- Keeps a small hand-tilted camera at the angle it was set to, on a quadcopter that vibrates and lands hard.
- One sits on each of the camera holder's two pivot pins, which are 2.4 mm in diameter.
- It fills the 0.75 mm gap between the holder's flat side and a springy plastic cheek, 4.4 mm wide, and turns against one or both.
- The tilting unit weighs under 2 g, with its centre within 4 mm of the axis. In a 10 g bump the two washers together must resist 0.8 mN·m.
- A fingertip must still move it.
- Used indoors and outdoors; 100,000 a year.

Each washer has to hold 0.4 mN·m. With friction of about 0.5 acting at 2 mm radius, that takes only 0.4 N of squeeze. A flat rubber ring gives this without a spring or a screw to adjust.

I make it 1 mm thick for the 0.75 mm gap, so it is always pressed. The cheek yields as well, which evens out variation in thickness. The bore equals the 2.4 mm pin, so the ring stays in place while the holder is fitted. At 5.2 mm outside diameter it covers the cheek's full width and leaves a ring 1.4 mm wide, enough to cut cleanly.

EPDM stands weather and sunlight well. A plain flat ring can be pierced and blanked from strip on a steel-rule die, so it needs no mould. The actual holding torque has to be tested.

The model, in build123d:

```python
"""Friction washer."""

from build123d import *

UP = (Align.CENTER, Align.CENTER, Align.MIN)
WASHER_D = 5.2
WASHER_T = 1
PIN_D = 2.4

with BuildPart() as washer:
    Cylinder(WASHER_D / 2, WASHER_T, align=UP)
    Hole(PIN_D / 2)

result = washer.part
```
